A steering servo hangs its pinion into a large ring gear. This part holds the servo on top of three posts.

Datum: the ring gear's axis, x forward, y left; z = 0 at the posts' tops.
- Posts are 15.95 mm across, at (-115, 56), (-115, 118) and (-30, 116). An M6 screw passes down through each.
- Servo axis at (-73.05, 95.2), so the gears' centres are 120 mm apart. This distance must hold without adjustment.
- The servo's face rests at z = 5. It has a 51.95 mm pilot, 3 mm long, and four M5 threads on a 62 mm circle, the first at 172.5° from x. Their screws come from below.
- A motor flange of 80 mm radius stands round the datum axis.
- The pinion pulls with up to 2.8 kN. The servo weighs 3.2 kg.
- 300 a year, indoors.

The gear centres depend on four places: the servo's pilot and the three posts. So the outline is laser-cut from 8 mm S235, and the 52 mm pilot bore and three post seats are then bored in one set-up. The seats are 16 mm wide and 3 mm deep, and the posts locate the plate by their own ends. The M6 screws only clamp, through 6.6 mm holes.

With the seats 3 mm deep, 8 mm of plate puts the servo's face at z = 5 and leaves 5 mm of steel over each post.

The outline is a belt drawn round the posts and the servo's screws. Toward the motor it runs 85 mm from the ring gear's axis. That clears the flange by 5 mm and still leaves about 9 mm of steel beside the pilot. Zinc plating protects the part without paint in the seats.

The model, in OpenSCAD:

```openscad
// Servo plate. x and y run from the ring gear's axis; z = 0 is the plate's underside, 3 mm below the posts' tops.

$fn = 96;
eps = 0.01;

// ISO 273 clearance holes
CLEAR_5 = 5.5;
CLEAR_6 = 6.6;
RECESS = 3;  // depth of the seats in which the posts (PILLARS) stand; the seats keep the centres of the steering gears
RING_MODULE = 2;
RING_TEETH = 96;
STEER_TEETH = 24;
SERVO_ANGLE = 127.5;
SERVO_PCD = 62;
SERVO_PILOT = 52;
SERVO_POS = polar(RING_MODULE * (RING_TEETH + STEER_TEETH) / 2, SERVO_ANGLE);
PILLARS = [[-115, 56], [-115, 118], [-30, 116]];
PILLAR_D = 16;
SERVO_PLATE_T = 8;

function polar(r, a) = [r * cos(a), r * sin(a)];

function circle_of(pcd, count, start = 0, centre = [0, 0]) =
    [for (k = [0 : count - 1]) centre + polar(pcd / 2, start + 360 * k / count)];

SERVO_HOLES = circle_of(SERVO_PCD, 4, SERVO_ANGLE + 45, SERVO_POS);

// Round holes of diameter d from z0 to z1.
module holes(d, z0, z1, places) {
    for (p = places)
        translate([p[0], p[1], z0])
            cylinder(d = d, h = z1 - z0);
}

module servo_plate_blank() {
    linear_extrude(SERVO_PLATE_T)
        difference() {
            hull() {
                for (p = PILLARS) translate(p) circle(r = 12);
                for (k = [1, 2]) translate(SERVO_HOLES[k]) circle(r = 13);
                translate(SERVO_HOLES[3]) circle(r = 8);
            }
            translate(SERVO_POS) circle(d = SERVO_PILOT);
        }
}

difference() {
    servo_plate_blank();
    holes(PILLAR_D, -eps, RECESS, PILLARS);
    holes(CLEAR_5, -eps, SERVO_PLATE_T + eps, SERVO_HOLES);
    holes(CLEAR_6, -eps, SERVO_PLATE_T + eps, PILLARS);
}
```
